A small tracked robot for schools needs a top platform that joins its four side plates and carries the students' equipment. Positions are from the platform's centre, x along and y across, in mm.

- Side plates: their flanges lie under the platform at x = ±61 to ±109, y = ±80 to ±95, with M3 holes at x = ±68 and ±97, y = ±87.5.
- Driver board: lies 6 mm under the platform at x = 41 to 145, y = -42 to 42, its soldered legs upward. It hangs from four self-clinching M3 posts at x = 68 and 106, y = ±16.5. Its switch and charging socket face out at x = 145 and must stay uncovered.
- Cell holder: lies against the underside at x = -89 to -47, y = -38.5 to 38.5. It hangs from two such posts at x = -68, y = ±13. All posts need 4.2 mm holes.
- Load: 50 N anywhere on top. The floor's reaction comes up through the side plates from tracks at y = ±122.
- Clear flat area of 250 × 150 or more. Equipment of varied hole spacing fixes with M3 screws, and its leads pass down through the platform with plugs up to 12 mm across.
- Indoor use, handled by pupils. 2,000 a year.

The platform is mostly a pattern of holes, and 2,000 a year doesn't pay for a press tool of this size. I laser-cut it from 2 mm 5052-H32 and anodise it.

It measures 290 × 190 mm, so it ends at the charging socket's face and at the side plates' outer faces. The corners are clipped by 8 mm, as pupils handle it.

For strength I count only a 100 mm strip across the middle, less its 14 mm hole. With 25 N of reaction 122 mm to each side, the stress is 25 × 122 / 57 = 53 MPa, far below the alloy's yield of about 160 MPa.

The front end is weaker, as only a 7 mm strip is left outside its slots. With a single slot of 108 mm, 50 N on the strip's middle would give 50 × 108 / 8 / 4.7 = 144 MPa if its ends are held rigidly, and up to twice that if they give. So I cut two slots of 50 mm with 8 mm of metal between them, which gives 50 × 50 / 4 / 4.7 = 133 MPa even if the strip's ends are free to turn. That is below yield. The rear end has no slot.

One 14 mm hole in the middle passes the leads, clear of board and cells. Rows of 3.4 mm holes take M3 screws at fixed places. The 4 mm slots, across the front end, at the corners and at the rear, take equipment whose holes don't match the rows. The six 4.2 mm holes are for the clinched posts, whose heads end flush.

Apart from the posts' holes, nothing opens over the cell holder or the driver board. The holder would block screw holes at x = -68, y = ±34 and most of a second lead hole at x = -86. The board lies 6 mm under the platform, where a long screw or a dropped nut can short its live legs. So there is no lead hole at x = 86 either, and that is the second reason to have no slot across the rear end. The rear slots start at y = ±46, 4 mm outside the board's edges; from ±31.5 they would reach 10.5 mm in over it.

The part in CadQuery (millimetres):

```python
"""Deck."""

import cadquery as cq

SHEET = 2
M3_CLEAR = 3.4
FRONT, REAR, LEFT, RIGHT = -1, 1, -1, 1
MODULES = [(FRONT, LEFT), (FRONT, RIGHT), (REAR, LEFT), (REAR, RIGHT)]
DECK_L = 290
DECK_W = 190
DECK_CLIP = 8
BOLT_X, BOLT_Y = (68, 97), 87.5
CABLE_HOLE_D = 14
SLOT_W = 4
END_SLOT, END_SLOT_L = (-136, 29), 50  # two, in front only; the 8 mm between them holds up the edge
CORNER_HOLE = (136, 88)
CORNER_SLOT, CORNER_SLOT_L = (126, 76), 29
REAR_SLOT_Y, REAR_SLOT_L = 58.25, 24.5  # from y = 46, clear of the driver board
ROW_Y = (76, 64.5, 53)
FRONT_HOLES = [(-102, 13), (-123, 34)]
MIDDLE_HOLES = [(0, 15.5), (0, 54)]
HOLDER_HOLE = (-BOLT_X[0], 13)
POST_X, POST_Y = (BOLT_X[0], 106), 16.5
CLINCH_HOLE = 4.2  # for self-clinching M3 nuts and posts


def both_sides(points):
    return [(x, s * y) for x, y in points for s in (-1, 1)]


deck = (
    cq.Workplane("XY")
    .box(DECK_L, DECK_W, SHEET, centered=(True, True, False))
    .edges("|Z")
    .chamfer(DECK_CLIP)
    .faces(">Z")
    .workplane(origin=(0, 0, SHEET))
    .hole(CABLE_HOLE_D)
    .pushPoints(both_sides([END_SLOT]))
    .slot2D(END_SLOT_L, SLOT_W, 90)
    .cutThruAll()
    .pushPoints(both_sides([(x, REAR_SLOT_Y) for x in BOLT_X]))
    .slot2D(REAR_SLOT_L, SLOT_W, 90)
    .cutThruAll()
)
for end, side in MODULES:
    deck = (
        deck.pushPoints([(end * CORNER_SLOT[0], side * CORNER_SLOT[1])])
        .slot2D(CORNER_SLOT_L, SLOT_W, -45 * end * side)
        .cutThruAll()
    )

both_ends = [CORNER_HOLE, *[(x, y) for x in BOLT_X for y in (BOLT_Y, ROW_Y[0])]]
front_rows = [(-x, y) for x in BOLT_X for y in ROW_Y[1:]]
deck = (
    deck.pushPoints(both_sides([(end * x, y) for x, y in both_ends for end in (-1, 1)] + front_rows + FRONT_HOLES + MIDDLE_HOLES))
    .hole(M3_CLEAR)
    .pushPoints(both_sides([HOLDER_HOLE, *[(x, POST_Y) for x in POST_X]]))
    .hole(CLINCH_HOLE)
)

result = deck
```
